A round opening in a robot arm's hub gives access to the joint's screws and a grease outlet. It needs a cover.

1. Datum: the hub's rim. The bore is 112 mm, 19 mm deep, inside a flat land of 123 mm diameter.
2. In the middle stands a boss of 18 mm, level with the rim, with an M5 thread.
3. Eight screw heads, 18 mm across, stand on an 84 mm circle. Their tops are 4.5 mm below the rim.
4. Dust must stay out and stray grease in.
5. Service staff open it at each regreasing, with simple tools.
6. Nothing may stand out of its outer face.
7. There's no load but knocks.
8. 500 a year.

One flush M5 screw into the boss holds the cap, so regreasing means undoing a single screw. Everything else is round, so it is turned from 6061-T6 bar.

An 8 mm disc covers the land to 123 mm. Below it a ring of 111.9 mm centres in the bore and carries a 2 mm O-ring, squeezed by a fifth. The ring reaches 7 mm down, past the tops of the screw heads. Those reach out to a radius of 42 + 9 = 51 mm, so the ring is bored to 103.9 mm and clears them by almost 1 mm. Its wall is still 2.4 mm thick behind the groove.

The O-ring would trap air as the cap goes in; the screw hole lets it out. The O-ring also holds the cap when the screw is out, so the rim has a 1 mm chamfer underneath for a blade.

CAD program (CadQuery, mm):

```python
"""Shoulder cap."""

import cadquery as cq

LEAD_IN = 0.5
CLEARANCE = {3: 3.4, 4: 4.5, 5: 5.5, 6: 6.6, 8: 9, 10: 11, 12: 13.5, 16: 17.5, 20: 22}
SUNK_HEAD = 2.24  # ISO 10642 head, in diameters
CAP_RING = 2  # cord
SHOULDER_CAP = (123, 112)
CAP_HEIGHT = 8
CAP_SPIGOT = 7
CAP_SCREW = 5


def o_ring_groove(spigot, level, cord):
    """Floor and both flanks; it squeezes the cord by a fifth."""
    return spigot - 1.6 * cord, level - 0.68 * cord, level + 0.68 * cord


size = SHOULDER_CAP
rim, spigot = size[0], size[1] - 0.1

# A blade gets under the rim's chamfer.
cap = (
    cq.Workplane("XY")
    .circle(rim / 2)
    .extrude(CAP_HEIGHT)
    .faces("<Z").edges().chamfer(1)
    .faces(">Z").edges().chamfer(LEAD_IN)
)

spigot_ring = (
    cq.Workplane("XY")
    .circle(spigot / 2)
    .circle((spigot - 8) / 2)
    .extrude(-CAP_SPIGOT)
    .faces("<Z").edges(cq.selectors.RadiusNthSelector(-1)).chamfer(1)
)

floor, start, end = o_ring_groove(size[1], -CAP_SPIGOT / 2, CAP_RING)
groove = (
    cq.Workplane("XY", origin=(0, 0, start))
    .circle((floor + 10) / 2)
    .circle(floor / 2)
    .extrude(end - start)
)

result = (
    cap.union(spigot_ring.cut(groove))
    .faces(">Z").workplane(origin=(0, 0, CAP_HEIGHT))
    .cskHole(CLEARANCE[CAP_SCREW], SUNK_HEAD * CAP_SCREW, 90)
)
```
